Please design the shaft that joins gear and propeller in a toy quadcopter. Each craft has four, so 200,000 a year.

Heights are from the lower face of the lower bush. Two bronze bushes, bore 1.53 mm and 2 mm long, start at 0 and 17.2. Below them a plastic gear with a hub 4.1 mm long is pressed on, its top at -0.1. Above them a plastic propeller hub starts at 19.3 and takes 6 mm of shaft. Both bores will be made to suit your diameters. A stop pad lies at -4.85 and must not rub in flight.

The shaft goes in from below with the gear already on it, so its upper end passes both bushes. It turns at 10,500 rpm and carries 4.4 mN m, or 8.8 mN m at spin-up. The propeller is pulled off and replaced by hand. Grass may be damp.

Damp grass and bronze bushes point to stainless steel. At 200,000 a year, heading from wire wastes less than turning. The journal is then ground to 1.5 mm, which leaves 0.03 mm of play in the bushes.

Both ends are knurled to grip plastic. A knurl raises the surface, and the upper one has to pass two 1.53 mm bores. So the last 6 mm is reduced to 1.4 mm. The step comes just above the upper bush, which leaves the whole bearing length at full diameter.

The shaft is 30 mm long. It runs from -4.7, just clear of the pad, to 25.3 at the bottom of the propeller's bore. Small tapers at both ends lead it into the hubs.

Torsion is no concern: 16 x 8.8 / (π x 1.4³) = 16 MPa at the thin end.

CAD program (CadQuery, mm):

```python
"""Propeller shaft. Z = 0 is its lower end, which is at -4.7 in the brief's heights."""

import cadquery as cq

SHAFT_D = 1.5
SHAFT_TIP_D = 1.4
SHAFT_L = 30
SHAFT_TIP_L = 6

SHAFT_PROFILE = [(0, 0), (SHAFT_D / 2 - 0.15, 0), (SHAFT_D / 2, 0.25), (SHAFT_D / 2, SHAFT_L - SHAFT_TIP_L - 0.1),
                 (SHAFT_TIP_D / 2, SHAFT_L - SHAFT_TIP_L), (SHAFT_TIP_D / 2, SHAFT_L - 0.25), (SHAFT_TIP_D / 2 - 0.15, SHAFT_L), (0, SHAFT_L)]


def make_shaft():  # knurled for the gear and for the propeller
    return cq.Workplane("XZ").polyline(SHAFT_PROFILE).close().revolve(360, (0, 0), (0, 1))


result = make_shaft()
```
